- Holds a drone's motor and speed controller at the end of an arm. Datum: rotor axis and arm axis, which cross.
- Arm: a 30 mm tube that ends 40 mm from the rotor axis, with a screw hole underneath at 58 mm. A cap closes over it, 0.6 mm away, with four M3 screws from above at 65 and 74 mm, 21.5 mm to each side.
- Motor flange: 70 mm across, its underside 8 mm above the arm axis, with four M3 threads on a 30 mm radius, at 45 degrees to the arm.
- Controller: 46 by 36 by 10 mm, 46 along the arm, its four corners cut off by 12 mm along the arm and 9 mm across; two M3 threads 29 mm apart across the arm. Its three leads come out of the tube. Its plug adds 4.5 mm on top. It needs cooling, and air for the motor enters here too.
- A 7 mm lamp shines down, 28.5 mm beyond the rotor axis.
- Load: 108 N upwards, 3.2 N m about the rotor axis.
- Dust, -20 to 50 °C; 6,000 a year.

It has to carry heat as well as load, and its shape is busy, so I die cast it in A380 and part it at the clamp's joint face.

The tub is 75 mm across. Its floor lies 15.5 mm under the motor's flange: 10 for the controller, 4.5 for the plug and 1 to spare. The controller is screwed to this 2 mm floor, which has five fins below. Beside them, six slots let in air through about 350 mm².

The lower half of the clamp grips 42 mm of tube. Its screws pull across an open gap and so bend the ears, which is why these are nearly 11 mm deep, tied by a pad. They are cored from below up to the threads, to keep the casting even. A screw from below enters the tube's hole: it sets the rotor upright and stops the pod from sliding off.

Only the motor's register and the screw holes are machined, in one set-up. Powder coating is masked there.

The model, in CadQuery:

```python
"""Pod base."""

import math
import cadquery as cq

SHUT_OFF = 3
M3_CLEAR = 3.4
SCREW_SEAT = 20.5
BOSS_D = 9.5
TUBE_D = 30
POD_D, POD_BORE, POD_TOP, POD_BOTTOM, POD_FLOOR = 75, 70, 12, -12, (-9.5, -7.5)
CLAMP_R, CLAMP_START, CLAMP_STOP, CLAMP_GAP = 18, -82, -40, 0.3
CLAMP_SCREWS = [(x, y) for x in (-74, -65) for y in (-21.5, 21.5)]
CLAMP_EAR_R = 4
POD_EAR = -11
EAR_CORE = (4.4, -6)  # the pod's ears are cored from below up to their threads: diameter and top
CLAMP_PAD, CLAMP_WEB = (-81, -54, -20, 20), 3  # the pad that ties the ears to the shell; how far a web between the bosses stands outside the screws
INDEX_X = -58
CARRIER_Z = 8
CARRIER_SCREW_R = 30
CARRIER_SEAT = 3.5
INLETS, INLET_W = ((21.5, 25), (26, 23), (30.5, 16)), 3  # distance from the middle and length, on both sides
ESC_SCREWS = [(0, -14.5), (0, 14.5)]
LAMP_AT, LAMP_D = 28.5, 7


def polar(radius, angle):
    return radius * math.cos(math.radians(angle)), radius * math.sin(math.radians(angle))


def slope(angle):
    return math.tan(math.radians(angle))


def oblong(x0, x1, y0, y1):
    return [(x0, y0), (x1, y0), (x1, y1), (x0, y1)]


def prism(outline, start, end, lean):
    """Extrudes an outline from start to end along z, narrowing by lean, its draft."""
    return cq.Workplane(origin=(0, 0, start)).polyline(outline).close().extrude(end - start, taper=lean)


def peg(d, start, end, at=((0, 0),), lean=0.0):
    """Round bosses from start to end along z, narrowing by lean, their draft."""
    length = abs(end - start)
    origin, along = cq.Vector(0, 0, 0), cq.Vector(0, 0, math.copysign(1, end - start))
    if lean:
        one = cq.Solid.makeCone(d / 2, d / 2 - length * slope(lean), length, origin, along)
    else:
        one = cq.Solid.makeCylinder(d / 2, length, origin, along)
    return cq.Workplane(origin=(0, 0, start)).pushPoints(at).eachpoint(lambda loc: one.moved(loc), True)


def turned(profile):
    """Revolves (radius, height) corners about z."""
    return cq.Workplane("XZ").polyline(profile).close().revolve(360, (0, 0, 0), (0, 1, 0))


CARRIER_SCREWS = [polar(CARRIER_SCREW_R, a) for a in range(45, 360, 90)]
POD_STOCK = 0.5


def clamp_ears(end):
    """A pad on each side of the tube, with a boss at each screw and a web between the bosses."""
    (x0, _), (x1, y) = CLAMP_SCREWS[0], CLAMP_SCREWS[-1]
    start, pad_top = math.copysign(CLAMP_GAP, end), end - math.copysign(0.5, end)
    return (
        prism(oblong(*CLAMP_PAD), start, pad_top, 2)
        .union(prism(oblong(x0, x1, -y - CLAMP_WEB, y + CLAMP_WEB), start, pad_top, 2))
        .union(peg(2 * CLAMP_EAR_R + 0.6, start, end, CLAMP_SCREWS, 2))
    )


def cradle(end):
    """The tube's seat in one half of the clamp, with draft on its stop."""
    return (
        cq.Workplane("YZ", origin=(CLAMP_START - 1, 0, 0))
        .circle(TUBE_D / 2)
        .extrude(1 - CLAMP_START)
        .intersect(prism(oblong(CLAMP_START - 2, CLAMP_STOP + 0.6, -30, 30), -math.copysign(1, end), end, 2))
    )


def pod_casting():
    """The tub for the controller, with the lower half of the tube clamp, and fins and air inlets in its floor."""
    r, bore = POD_D / 2, POD_BORE / 2 - POD_STOCK
    pod = (
        cq.Workplane("YZ", origin=(CLAMP_START, 0, 0))
        .circle(CLAMP_R)
        .extrude(CLAMP_STOP + 3 - CLAMP_START)
        .intersect(prism(oblong(CLAMP_START, CLAMP_STOP + 3, -30, 30), -CLAMP_GAP, -30, SHUT_OFF))
        .union(clamp_ears(POD_EAR))
        .union(peg(BOSS_D, -10, -SCREW_SEAT, [(INDEX_X, 0)], 2))
        .union(prism([(-58, 1 - CLAMP_R), (-22, -26), (-22, 26), (-58, CLAMP_R - 1)], -CLAMP_GAP, POD_FLOOR[0] + 0.5, 2))
        .union(turned([(0, POD_FLOOR[0]), (r - 3, POD_FLOOR[0]), (r - 2.6, POD_BOTTOM), (r - 1, POD_BOTTOM), (r - 0.3, POD_BOTTOM + 1), (r, -CLAMP_GAP), (r - 0.3, POD_TOP), (0, POD_TOP)]))
    )
    for y in range(-10, 11, 5):
        pod = pod.union(prism(oblong(-24, 21, y - 1, y + 1), POD_FLOOR[0], POD_BOTTOM, 4))
    pod = pod.cut(turned([(0, POD_FLOOR[1]), (bore - 0.8, POD_FLOOR[1]), (bore, POD_TOP), (0, POD_TOP)]))

    boss = (
        cq.Workplane(origin=(0, 0, POD_FLOOR[1]))
        .moveTo(5.5, -6)
        .lineTo(5.5, 6)
        .lineTo(0, 6)
        .threePointArc((-6, 0), (0, -6))
        .close()
        .extrude(CARRIER_Z + POD_STOCK - POD_FLOOR[1], taper=2)
        .translate((CARRIER_SCREW_R, 0, 0))
    )
    for angle in range(45, 360, 90):
        pod = pod.union(boss.rotate((0, 0, 0), (0, 0, 1), angle))

    pod = (
        pod.cut(cradle(-CLAMP_R))
        .cut(prism(oblong(CLAMP_STOP - 2, -30, -9.5, 9.5), POD_TOP, POD_FLOOR[1] + 0.5, 2))
        .cut(peg(7.6, POD_BOTTOM, CARRIER_SEAT, CARRIER_SCREWS, 2))
        .cut(peg(EAR_CORE[0], POD_EAR, EAR_CORE[1], CLAMP_SCREWS, 4))
        .cut(peg(LAMP_D + 0.1, *POD_FLOOR, [(LAMP_AT, 0)]))
    )
    for y, length in INLETS:
        inlet = cq.Sketch().rect(length, INLET_W).vertices().fillet(1.2).reset()
        for s in (-1, 1):
            pod = pod.cut(
                cq.Workplane(origin=(0, s * y, POD_FLOOR[1]))
                .placeSketch(inlet)
                .extrude(POD_FLOOR[0] - POD_FLOOR[1], taper=3)
            )
    return pod


result = (
    pod_casting()
    .cut(peg(POD_BORE, POD_TOP, CARRIER_Z))
    .cut(peg(M3_CLEAR, CARRIER_SEAT, CARRIER_Z, CARRIER_SCREWS))
    .cut(peg(M3_CLEAR, *POD_FLOOR, ESC_SCREWS))
    .cut(peg(3, 0, EAR_CORE[1], CLAMP_SCREWS))
    .cut(peg(3, 0, -SCREW_SEAT, [(INDEX_X, 0)]))
)
```
